A woven polyester tape, 0.3 mm thick, holds back a finger in a force-feedback glove. Its ends hook on posts, and the weave alone would fray and tear there. Design the reinforcement that goes on each end.

Datum: the post's axis, x along the tape toward its middle. The post is 3 mm thick; its head reaches 0.8 mm further on the side toward the tape's free end, which makes it 3.8 mm long. There is 0.7 mm under the head for tape and reinforcement together. At the fingertip the tape's end is 7 mm wide, and widens to 9 mm from x = 3. The space round the post there is 10 mm wide at the axis, and narrows to 8 mm where it ends, 6.2 mm beyond the axis. At the other end, on the brake's slider, the tape stays 9 mm wide to its end, and lies between cheeks 9.6 mm apart.

The pull reaches 33 N. The end must go on by hand, and stay on when the tape is slack. We use 1,500 a year.

Polyester film, 0.2 mm thick with a hot-melt coat, is laminated to the tape's end. Together they are 0.5 mm thick, which leaves 0.2 mm under the head. The outline is flat, so it is cut from sheet. It is 7 mm wide, so that one tab fits both ends. On the slider's 9 mm tape this leaves 1 mm of weave bare on each side, which would fray where the tape is cut. That end must be cut with a hot knife, which fuses the polyester.

The slot is 3.5 mm long and 3.1 mm wide. That is 0.3 mm shorter than the post's head, so the film has to flex over it nose first, like a buttonhole, and can't drop off when slack.

Behind the slot 3.1 mm of film remain. At 33 N the film bears 33 / (3 × 0.2) = 55 MPa on the post, and shears with 33 / (2 × 3.1 × 0.2) = 27 MPa, even if the weave carries nothing. The tab runs 5.2 mm past the post onto the tape. Its bond of about 60 mm² then sees only 0.6 MPa. The corners are rounded by 0.5 mm so that they don't lift.

The part in CadQuery (millimetres):

```python
"""Tendon tab."""

import cadquery as cq

POST_D = 3
TENDON_TAB = 7
TAB_END = 4.6
TAB_T = 0.2
TAB_LAP = 5.2
TAB_SLOT = (3.5, 3.1)  # 0.3 shorter than a post's head: the tab flexes over it nose first, like a buttonhole, and stays on when the tape is slack


# Polyester film, hot-laminated into each end of the weave, carries the post: at 33 N it bears 55 MPa, shears with 27, and its bond with 0.6
result = (
    cq.Workplane("XY")
    .center((TAB_LAP - TAB_END) / 2, 0)
    .rect(TAB_END + TAB_LAP, TENDON_TAB)
    .extrude(TAB_T)
    .edges("|Z")
    .fillet(0.5)
    .cut(
        cq.Workplane("XY")
        .center((TAB_SLOT[0] - POST_D) / 2, 0)
        .slot2D(*TAB_SLOT)
        .extrude(TAB_T)
    )
)
```
